We need the moving member of a robot waist's end stop, 300 a year. It rides with the arm and slides between two rubber buffers until a fixed lug drives it into one of them.

Take the waist axis and the hub's top face as zero. The track runs from −8 to +8 in height, at radii 67.5 to 92.5, and is 136.3° long. A buffer fills 41.2° at each end. A slot 54° long at radii 86 to 102, in the middle of the track, goes down through its floor and also up to +8. Below it, the lug stands on a ledge at −24, at radii 91 to 106, with its top at −12.5. The lug is 17° wide, and contact must come 167° either side of centre.

The dog must move 30 mm into a buffer, measured at radius 83.5. The lug hits with about 8.5 kN. Some grease and dust get in.

The track less two buffers leaves 136.3 − 82.4 = 54°, so the body fills that arc and neither buffer rattles. It is 15.5 mm high and runs at radii 68 to 92, with 0.5 mm of play to the track on each side.

A tooth hangs through the slot to −22.5, 1.5 mm clear of the ledge. Contact at 167° with a lug 17° wide leaves 9° for the tooth, about 15 mm. Its flanks would let it slide 22.5° in the slot, and 30 mm of buffer stroke needs 20.6°.

The blow lands about 9.5 mm below the tooth's root. On a section of 15 × 15 mm that bends it to about 145 MPa, which C45 bears without hardening.

Two arcs at different heights are easily milled from a block, tooth up, and the back is faced afterwards. Radii of 2.5 mm blend the tooth into the body's outer edge. The slot keeps them that small: the loaded buffer presses the dog against the track's outer wall, and a blend of 4.5 mm would then meet the slot's edge after 19.8°, or 28.9 mm of stroke, 1.1 mm short. With 2.5 mm the tooth's outer corners stop it first, on the 4 mm radii in the slot's corners, after 20.7°, or 30.2 mm.

CAD program (CadQuery, mm):

```python
"""Waist dog. Heights count from the robot's foot, so the hub's top face lies at 305; the dog's middle is on +y."""

import math
import cadquery as cq

SEAM = 1  # between links that turn on each other
DOG_PLAY = 0.5  # end stops


def polar(radius, angle):
    return radius * math.cos(math.radians(angle)), radius * math.sin(math.radians(angle))


RIM_TOP = 301
LEDGE_Z = 281
TABLE_Z = RIM_TOP + SEAM
RECESS = 3  # of the turntable, in which the hub's top is centred
HUB_TOP = TABLE_Z + RECESS
STOP_R = 83.5
STOP_STRIP = 18  # radial width of the buffers
DOG_HALF = 27  # half its angle
TOOTH_HALF, TOOTH_BLEND = 4.5, 2.5  # a blend of 4.5 would meet the slot's edge before the buffer's stroke is done
TRACK_INNER, TRACK_OUTER, TRACK_DEPTH = 67.5, STOP_R + STOP_STRIP / 2, 8
SLOT_INNER, SLOT_OUTER = 86, 102  # between two of the turntable's screws
MIDDLE = 90

DOG_INNER, DOG_OUTER = TRACK_INNER + DOG_PLAY, TRACK_OUTER - DOG_PLAY
DOG_Z = HUB_TOP - TRACK_DEPTH
DOG_DEPTH = 2 * TRACK_DEPTH - DOG_PLAY
TOOTH_INNER, TOOTH_OUTER = SLOT_INNER + DOG_PLAY, SLOT_OUTER - DOG_PLAY
TOOTH_Z = LEDGE_Z + 1.5
TOOTH_DEPTH = DOG_Z - TOOTH_Z


def sector(z, inner, outer, depth, half, corner):
    """A piece of a ring, `half` degrees to each side of its middle, standing on z."""
    low, high = MIDDLE - half, MIDDLE + half
    return (
        cq.Workplane("XY", origin=(0, 0, z))
        .moveTo(*polar(inner, low))
        .lineTo(*polar(outer, low))
        .threePointArc(polar(outer, MIDDLE), polar(outer, high))
        .lineTo(*polar(inner, high))
        .threePointArc(polar(inner, MIDDLE), polar(inner, low))
        .close()
        .extrude(depth)
        .edges("|Z")
        .fillet(corner)
    )


# body, with the tooth's upper part blended into its outer face
body = sector(DOG_Z, DOG_INNER, DOG_OUTER, DOG_DEPTH, DOG_HALF, 1).union(
    sector(DOG_Z, TOOTH_INNER, TOOTH_OUTER, DOG_DEPTH, TOOTH_HALF, 1)
)
body = body.edges(
    cq.selectors.BoxSelector(
        (-8, DOG_OUTER - 1, DOG_Z + 1),
        (8, DOG_OUTER + 0.5, DOG_Z + DOG_DEPTH - 1),
    )
).fillet(TOOTH_BLEND)

# the tooth goes on down into the hub's slot
result = body.union(sector(TOOTH_Z, TOOTH_INNER, TOOTH_OUTER, TOOTH_DEPTH, TOOTH_HALF, 1))
```
